- In a wire feeder, a spring on a swinging eye bolt presses down a lever with the pressure roll. This part passes the spring's force to the lever.
- Datum: the eye bolt's pivot, heights along the bolt.
- Bolt: 5 mm shank, eye 12 mm across at its foot.
- Lever: forked end, slot 7.4 mm wide, top at height 36. With the thickest wire it stands 2.6 mm higher. The end slopes down 4.5 mm over the last 8.
- Spring: 10 mm outside, 6.8 inside, 72 N in use, held from above by a hand nut.
- The user swings the bolt off the lever with a finger and back on again. The nut's setting must not change, and the spring must not push the part far down the bolt meanwhile.
- Dry, with metal dust from the wire.
- One per feeder, 300 a year.

Swinging the bolt off takes the lever away from under the spring, so the part needs a stop of its own. A tail 7 mm across runs down the bolt and ends at height 7, 1 mm above the eye. Off the lever, the part drops that 1 mm and rests there with the spring still compressed.

On the way back it has to climb 1 mm plus the 2.6 mm of the thickest wire. That is 3.6 mm, within the lever's 4.5 mm slope. The head's underside is coned from 12 to 16 mm so that it rides up instead of catching.

The tail has 0.4 mm of play in the 7.4 slot. The 16 mm head, 3 mm thick, covers the whole spring end. A 5.2 mm bore slides on the bolt.

Free-cutting brass slides dry on the steel bolt and is quickly turned and drilled from bar.

The part in FreeCAD (millimetres):

```python
"""Pressure cup."""

import FreeCAD as App
import Part
from FreeCAD import Vector

LEVER_Z = (92, 112)
TENSION_PIVOT = (160, 76)
EYE_D = 12
CUP_TAIL = 7
CUP_DROP = 1
CUP_THICK = 3
CUP_SEAT = LEVER_Z[1] - TENSION_PIVOT[1]  # along the bolt
CUP_PROFILE = [
    (2.6, EYE_D / 2 + CUP_DROP),
    (CUP_TAIL / 2, EYE_D / 2 + CUP_DROP),
    (CUP_TAIL / 2, CUP_SEAT),
    (6, CUP_SEAT),
    (8, CUP_SEAT + 1.5),
    (8, CUP_SEAT + CUP_THICK),
    (2.6, CUP_SEAT + CUP_THICK),
]


def turned(profile):
    """A profile of (radius, z) revolved about z."""
    points = [Vector(radius, 0, z) for radius, z in profile]
    face = Part.Face(Part.makePolygon(points + points[:1]))
    return face.revolve(Vector(0, 0, 0), Vector(0, 0, 1), 360)


def make_pressure_cup():
    return turned(CUP_PROFILE)


result = make_pressure_cup()
Part.show(result)
```
